In an outdoor stop switch this shaft joins the lever to the cams inside, turning 60° and sliding 4.5 mm inward from its latched position. With the cover's inner boss end as zero, outward positive and the shaft latched, it runs in a 14 mm bush from 0.5 to 12.5 mm and a 20 mm bush from 41.5 to 56.5, passes a 20 mm lip seal up to 63.7, and meets the underside of the 7.94 mm thick lever, which has a 15 mm hole, at 76; a latch spring of 18 mm outside diameter needs 27.5 mm between the lower bush and the shaft. Inside, a stack of 12 mm bore hubs reaches from 0 to -76.2, driven by a 4 × 4 × 45 mm key and clamped by an M10 nut on a 2.2 mm washer, and 31 N m must pass from the lever to the hub at -23.5 to -36.2; yearly need is 2,000.

Diameters that fall from the outside inward let the shaft drop into the cover from above, and each step does a job. The 19.95 mm journal serves bush and seal. Its lower shoulder, at 40 mm, takes the latch spring. The 13.95 mm neck ends at zero in a shoulder against which the hubs are clamped.

The hub seat is 11.97 mm and stops 1 mm short of the stack's end, so the nut squeezes the hubs and not the shaft. A 3 mm relief ends the M10 thread.

The 2.5 mm deep keyway makes the weakest section in the torque path. Taken as a 9.5 mm round, it sees 16 × 31 N m / (π × 9.5³ mm³), about 185 MPa, so I choose stainless 304 in cold-worked bar, which also resists rain at the seal. The shaft is turned and threaded, then the round-ended keyway is milled. A 14.95 mm spigot locates the lever for welding.

The model, in FreeCAD:

```python
"""Shaft, as latched. Z points outward; the cover's inner boss end, zero in the brief, is at z = 35 (HUB_END)."""

import FreeCAD as App
import Part
from FreeCAD import Vector

HUB_END = 35
BORE = 20
NECK_BORE = 14
NECK_FLANGE_T = 1
BORE_FLOOR = 46.5
ARM_T = 7.94
ARM_Z = 111
SPIGOT_D = 15
PUSH = 4.5
LATCH = 3.5
PLAY, SEAT_BORE = 0.05, 12
KEY_W = 4
KEY_L = 45
KEY_SINK = 2.5
CAM_T = 12.7
KEEPER_T = 4.5
DOWEL_L = 18
SWITCH_CAM_L = 40
LEDGE = HUB_END - CAM_T - PUSH
KEEPER_Z = LEDGE - KEEPER_T
LOCK_Z = KEEPER_Z + LATCH - DOWEL_L
STACK_END = LOCK_Z - SWITCH_CAM_L
NUT_D = 10
STUD_L = 16
RELIEF_D = 7.7
RELIEF_W = 3
LATCH_SPRING = dict(wire=1.6, outer=18, active_coils=8, free_length=57, fitted_length=27.5)  # 56 N latched, 64 N pushed in
SPRING_Z = BORE_FLOOR + NECK_FLANGE_T
SHOULDER, SEAT_END, KEY_Z = SPRING_Z + LATCH_SPRING["fitted_length"], STACK_END + 1, HUB_END - 0.5 - KEY_L / 2

STUD_END, SHAFT_TOP = SEAT_END - STUD_L, ARM_Z + ARM_T - 0.5
SHAFT = [(NUT_D - 2, STUD_END), (NUT_D, STUD_END + 1), (NUT_D, SEAT_END - RELIEF_W), (RELIEF_D, SEAT_END - RELIEF_W), (RELIEF_D, SEAT_END),
         (SEAT_BORE - 1, SEAT_END), (SEAT_BORE - 0.03, SEAT_END + 0.5), (SEAT_BORE - 0.03, HUB_END),
         (NECK_BORE - PLAY, HUB_END), (NECK_BORE - PLAY, SHOULDER),
         (BORE - 1, SHOULDER), (BORE - PLAY, SHOULDER + 1.5), (BORE - PLAY, ARM_Z), (SPIGOT_D - PLAY, ARM_Z), (SPIGOT_D - PLAY, SHAFT_TOP)]

points = [(0, STUD_END), *SHAFT, (0, SHAFT_TOP), (0, STUD_END)]
profile = Part.makePolygon([Vector(d / 2, 0, z) for d, z in points])
shaft = Part.Face(profile).revolve(Vector(0, 0, 0), Vector(0, 0, 1), 360)

key_x = SEAT_BORE / 2 - KEY_SINK
r = KEY_W / 2
low, high = KEY_Z - KEY_L / 2 + r, KEY_Z + KEY_L / 2 - r
slot = Part.Wire([
    Part.LineSegment(Vector(key_x, r, low), Vector(key_x, r, high)).toShape(),
    Part.Arc(Vector(key_x, r, high), Vector(key_x, 0, high + r), Vector(key_x, -r, high)).toShape(),
    Part.LineSegment(Vector(key_x, -r, high), Vector(key_x, -r, low)).toShape(),
    Part.Arc(Vector(key_x, -r, low), Vector(key_x, 0, low - r), Vector(key_x, r, low)).toShape(),
])
keyway = Part.Face(slot).extrude(Vector(KEY_W, 0, 0))

result = shaft.cut(keyway)
Part.show(result)
```
